Please design the metal plate that hides the hole in the tiles behind each inlet of a wall faucet. Measure from the tile face, along the inlet's axis.

- The hole is up to 40 mm across and its centre up to 7.5 mm off the axis.
- A pipe crank turns inside the plate. It sweeps 42 mm and reaches up to 15.5 mm from the tiles.
- A threaded hub pulls the plate to the wall. Its 37.5 mm back face lies at 16.5 mm, with a spigot 33.86 mm across and 1 mm long behind it.
- A white trim ring rests on the plate in two places: a flat from 56.4 to 59 mm diameter at 9 mm, and another from 38 mm diameter outward at 16.5 mm. Between them its back is a hollow cone, from 44.8 mm at the top to 56.4 mm.

The load is hand tightening only. Expect splashes and cleaners. We need 40,000 a year.

The plate has to be a stepped dish: a skirt to the wall, a ledge for the ring and a raised middle over the crank. All of that can have one thickness, so it is blanked and drawn from 0.76 mm C260 brass, which is ductile enough for the depth.

The outside is 64 mm. With the hole's centre 7.5 mm off the axis, the skirt still clears a hole of 47 mm.

Corners have a 2 mm radius on the sheet's mid-line. That leaves the ledge flat out to 59.2 mm, just past the ring's edge. The sloping wall between the two levels stays inside the ring's hollow cone.

The underside of the middle is 15.7 mm from the tiles, only 0.2 mm clear of the crank at its farthest. The hub's spigot ends at 15.5 mm and just meets it there, so the crank must stand no farther out. The 34 mm hole centres the hub's spigot with 0.07 mm a side for braze.

The part in CadQuery (millimetres):

```python
"""Flange."""

import math
import cadquery as cq

FLANGE_D, FLANGE_T, FLANGE_HOLE, RIM_R = 64, 0.76, 34, 2
FLANGE_LEDGE, LEDGE_D, FLANGE_TOP, FLANGE_TOP_D = 9, 54, 16.5, 44  # the raised middle houses the union's crank


def flange_body(side):
    """A solid stepped dome whose skin lies `side` outside the middle of the flange's wall."""
    r = (FLANGE_D - FLANGE_T) / 2 + side
    ledge = FLANGE_LEDGE - FLANGE_T / 2 + side
    top = FLANGE_TOP - FLANGE_T / 2 + side
    run, rise = (LEDGE_D - FLANGE_TOP_D) / 2, FLANGE_TOP - FLANGE_LEDGE
    shift = side * (math.hypot(run, rise) - run) / rise  # keeps the slope's wall at the same thickness
    return (
        cq.Workplane("XZ")
        .polyline([
            (0, 0),
            (r, 0),
            (r, ledge),
            (LEDGE_D / 2 + shift, ledge),
            (FLANGE_TOP_D / 2 + shift, top),
            (0, top),
        ])
        .close()
        .revolve(360, (0, 0), (0, 1))
        # the foot of the slope, then the rim of the top, then the rim of the skirt
        .edges(cq.selectors.RadiusNthSelector(1)).fillet(RIM_R - side)
        .edges(">Z").fillet(RIM_R + side)
        .edges(cq.selectors.RadiusNthSelector(-1)).edges(">Z").fillet(RIM_R + side)
    )


# A dish of one thickness: a skirt, a ledge that frames the white ring, and a raised middle.
flange = (
    flange_body(FLANGE_T / 2)
    .cut(flange_body(-FLANGE_T / 2))
    .cut(cq.Workplane("XY").circle(FLANGE_HOLE / 2).extrude(FLANGE_TOP + 1))
)

result = flange
```
